Cleaning fluid and glass chips that fall between a machine's side girder and its outer skin must not reach the electrics below, and this piece roofs that gap over one bay. It lies on cross members 100 mm wide at a pitch of 1,200 mm and meets the next piece on their middle; counted from the girder's side, M4 threads lie 60 mm out, 25 mm inside each cross member's centre line, and posts begin 120 mm out. The skin's ledge hangs over the gap with its underside 233 mm above the cross members, and the way beneath it must be closed to within 10 mm. It carries only what falls in, and 90 are needed a year.

A long channel does this, open at its ends, with its joints sealed where they lie on the cross members. Galvanised DX51D, 0.8 mm thick, resists the fluid without paint. It is laser-cut and bent twice, and every piece is alike.

The channel is 115.5 mm wide. It starts 0.5 mm from the girder and stops 4 mm before the posts. At 1,199 mm long it leaves a 1 mm joint to its neighbour.

The wall beside the girder is 15 mm high, enough to keep drips in. But fluid that runs down the girder's side would get behind it: alone, the wall leaves a 0.5 mm gap open over the 1,100 mm between cross members, right above the electrics. So once the piece is screwed down, a bead of neutral-cure silicone about 5 mm wide closes that gap, along the wall's whole top edge. It must be cut to lift the piece off, and laid anew afterwards. The outer wall is 225 mm high and ends 8 mm below the ledge, so few splashes get past it. That wall also stiffens the thin sheet over the 1,100 mm between supports.

Two 4.5 mm holes take the M4 screws, one over each cross member.

The part in CadQuery (millimetres):

```python
"""Gutter. Outside the right girder; its tall wall closes the way under the skin's ledge.

x counts from the machine's middle, and the girder's side is x = 950; y = 0 is the middle of the bay, and z = 0 the top of the cross members.
"""

import cadquery as cq

FLOOR_T = 0.8
BAY = 1200
COVER_M = 4  # thread of the screws that hold the sheet to the cross members
SILL_SCREW_Y = 25  # the threads stand this far from a cross member's middle
GUTTER_X, GUTTER_WALLS, GUTTER_SCREW_X = (950.5, 1066), (15, 225), 1010  # a bead of silicone on the low wall's top edge closes the gap to the girder
CLEAR = {3: 3.4, 4: 4.5, 5: 5.5, 6: 6.6, 8: 9, 10: 11, 12: 13.5, 16: 17.5, 20: 22}


def deck_screws(x):
    """Where a sheet as long as a bay is screwed to two cross members."""
    return [(x, s * (BAY / 2 - SILL_SCREW_Y)) for s in (-1, 1)]


span = GUTTER_X
walls = GUTTER_WALLS
screw_x = GUTTER_SCREW_X

roof = (
    cq.Workplane("XZ")
    .polyline([
        (span[0], walls[0]),
        (span[0], 0),
        (span[1], 0),
        (span[1], walls[1]),
        (span[1] - FLOOR_T, walls[1]),
        (span[1] - FLOOR_T, FLOOR_T),
        (span[0] + FLOOR_T, FLOOR_T),
        (span[0] + FLOOR_T, walls[0]),
    ])
    .close()
    .extrude((BAY - 1) / 2, both=True)
)

# bends: inside radius FLOOR_T, outside radius 2 * FLOOR_T
roof = roof.edges("|Y").filter(lambda e: abs(e.Center().z - FLOOR_T) < 0.01).fillet(FLOOR_T)
roof = roof.edges("|Y").filter(lambda e: abs(e.Center().z) < 0.01).fillet(2 * FLOOR_T)

roof = (
    roof.copyWorkplane(cq.Workplane("XY", origin=(0, 0, FLOOR_T)))
    .pushPoints(deck_screws(screw_x))
    .hole(CLEAR[COVER_M], FLOOR_T)
)

result = roof
```
